- Shelf on a small robot for a laptop or other instruments, 5 kg in all, typed on while it stands there.
- Datum: centre of the four support posts, at their tops; x left, y back, z up, in mm.
- Posts: M4 threads at x ±121, y ±49.
- Instruments: four M4 threads from above at x ±50, y −55 and 45.
- Laptop: 302 wide, y −71 to 211, held by two tapes 50 x 160 at x ±80, centred on y 25.
- Radio below: x ±60, y −42 to 38, top at z −2.
- Robot's lid below: z −15.
- Stop-button bracket: from x 154 outwards, y −1 to 63.
- Dry indoor use; 40 needed a year.

Between the posts the sheet spans 242 mm. With 5 kg in the middle, a 188 mm deep sheet of 2 mm sees 49 N x 242 / 4 / 125 mm³ = 24 MPa, so 2 mm of 5052-H32 is strong enough. It is laser-cut, bent and powder coated black.

Sag is the closer limit, as the radio lies 2 mm below the sheet: 49 N x (242 mm)³ / (48 x 70 000 MPa x 125 mm⁴) = 1.7 mm. That leaves 0.3 mm, and 10 N more in the middle would close it. The laptop on its tapes and an instrument on its threads bear nearer the posts and bend the sheet less, so 2 mm will do for them; nothing heavy should stand loose in the middle.

Depth follows the tapes: 160 mm plus 14 mm at each end. The laptop overhangs at the back, which keeps the shelf short. The width of 296 mm hides under the laptop and leaves 6 mm to the stop bracket.

Each side is bent down into a skirt that ends 1 mm above the lid. It stiffens the side edges and covers the gap; towards the tail it tapers to a height of 9 mm. The press brake sets that limit: 2 mm sheet over a 12 mm die needs about 8.5 mm, and a taper down to 5 mm would miss it by 3.5 mm.

The instrument threads are press-in nuts from below. They stand 2 mm proud, as low as the radio's top, but outside its outline.

The part in CadQuery (millimetres):

```python
"""Deck. Shelf for the laptop or another payload, stiffened by a skirt on each side.

The axes run as in the brief, but its datum lies at (0, 177, 161) here.
"""

import cadquery as cq

SIDES = (1, -1)  # left, right
CLEAR = {2: 2.4, 3: 3.6, 4: 4.8, 5: 5.5, 6: 6.6}  # ISO 273 clearance holes; coarse for M3 and M4, which join bent pieces
CLINCH_HOLE = {3: 4.2, 4: 5.4}
SHEET, THIN, PLATE, HEAVY = 2, 1.5, 3, 4  # sheet thicknesses
BEND_R = {THIN: 1.5, SHEET: 2, PLATE: 4, HEAVY: 5}  # inside radii
LEAST_LEG = 9  # outside height of a bent leg; 2 mm sheet over a 12 mm die needs about 8.5
TUB_TOP = 143
TUB_REAR = 258
TAB_X = 121
TOP_Z = TUB_TOP + PLATE
DECK_POSTS = [(s * TAB_X, y) for s in SIDES for y in (128, 226)]
DECK_POST, DECK_HALF, DECK_Y = 15, 148, (108, 296)
DECK_Z = TOP_Z + DECK_POST + SHEET
PAYLOAD_Y, PAYLOAD_PITCH = 172, 100
PAYLOAD_NUTS = [(s * PAYLOAD_PITCH / 2, PAYLOAD_Y + t * PAYLOAD_PITCH / 2) for s in SIDES for t in SIDES]
skirt = TOP_Z + 1


def block(half, top, radius):
    """A block from the skirt's lower edge to the top, with its upper side edges rounded."""
    return (
        cq.Workplane("XY", origin=(0, DECK_Y[0], skirt))
        .box(2 * half, DECK_Y[1] - DECK_Y[0], top - skirt, centered=(True, False, False))
        .edges("|Y and >Z")
        .fillet(radius)
    )


slope = (
    cq.Workplane("YZ")
    .polyline([(TUB_REAR - 4, skirt), (DECK_Y[1], skirt), (DECK_Y[1], DECK_Z - LEAST_LEG)])
    .close()
    .extrude(DECK_HALF, both=True)
)

deck = (
    block(DECK_HALF, DECK_Z, BEND_R[SHEET] + SHEET)
    .cut(block(DECK_HALF - SHEET, DECK_Z - SHEET, BEND_R[SHEET]))
    .cut(slope)
)
deck = deck.faces(">Z").workplane(origin=(0, 0, DECK_Z)).pushPoints(DECK_POSTS).hole(CLEAR[4], SHEET)
deck = deck.faces(">Z").workplane(origin=(0, 0, DECK_Z)).pushPoints(PAYLOAD_NUTS).hole(CLINCH_HOLE[4], SHEET)

result = deck
```
